A vehicle data unit has an unbroken milky film, 102 x 22 mm and 0.125 mm thick, across its front, and it needs a dark face that shows three lamps and marks one key. Measured from the film's centre, light comes through 4.4 x 3.6 mm holes behind it at x -24.5, -4.5 and 15.5, 7.9 mm up, and the key's centre is at x 40.5, 0.9 mm up. There the film flexes by up to 0.8 mm over a dish 17 mm across, under a finger and with little force to spare. The recess round it is at least 103 x 22.8 mm, and 3,000 are wanted a year for cabs at -30 to 60 °C.

The face must hide everything except three lamps and a key spot, and still bend with the film. It is a dark, adhesive-backed polycarbonate mask 0.05 mm thick, cut on a steel-rule die and laminated on the milky film.

Thickness matters most at the key. Bending stiffness goes with its cube, so at the first touch film and mask together are (0.175/0.125)³, or 2.7 times as stiff as the film alone. A mask as thick as the film would make that 8 times. Once the flex passes the film's own thickness, the film also stretches over the dish, and that force goes only with thickness. At 0.8 mm it is mostly stretch, so the force comes down towards 0.175/0.125, or 1.4 times that of the film alone, against 2 times with the thicker mask.

The outline matches the film at 102 x 22 mm, with 1 mm corners. The lamp windows are 3.8 x 3 mm, 0.3 mm inside the light holes all round, so the mask sets the lit shape even when it is stuck on slightly off. The 3 mm height is also about the least such a die cuts cleanly. A 4.3 mm round opening leaves the milky film showing as the key's mark.

CAD program (CadQuery, mm):

```python
"""Front panel, its back on z = 0 and +y up the face.

The origin lies 11.7 mm below the film's centre, at the height RIDGE. RIDGE and
the sizes ending in _Z are upright heights above the unit's foot; the face leans
back by PANEL_LEAN degrees.
"""

from math import cos, radians
import cadquery as cq

RIDGE = 20
PANEL_LEAN = 10
PANEL_W = 102
PANEL_H = 22
PANEL_Z = 31.5
PANEL_T = 0.05
LAMP_X, LAMP_PITCH, LAMP_Z, LAMP_W, LAMP_H = -4.5, 20, 39.3, 3.8, 3
LAMPS = [LAMP_X + k * LAMP_PITCH for k in (-1, 0, 1)]
KEY_X, KEY_Z, KEY_SPOT = 40.5, 32.4, 4.3
CUT_R = 1


def up_seat(z):
    """How far up the panel's leaning seat the height z lies."""
    return (z - RIDGE) / cos(radians(PANEL_LEAN))


panel = (
    cq.Workplane("XY")
    .center(0, up_seat(PANEL_Z))
    .rect(PANEL_W, PANEL_H)
    .extrude(PANEL_T)
    .edges("|Z")
    .fillet(CUT_R)
)
lamps = (
    cq.Workplane("XY")
    .pushPoints([(x, up_seat(LAMP_Z)) for x in LAMPS])
    .rect(LAMP_W, LAMP_H)
    .extrude(PANEL_T)
    .edges("|Z")
    .fillet(CUT_R)
)
key = (
    cq.Workplane("XY")
    .center(KEY_X, up_seat(KEY_Z))
    .circle(KEY_SPOT / 2)
    .extrude(PANEL_T)
)

result = panel.cut(lamps).cut(key)
```
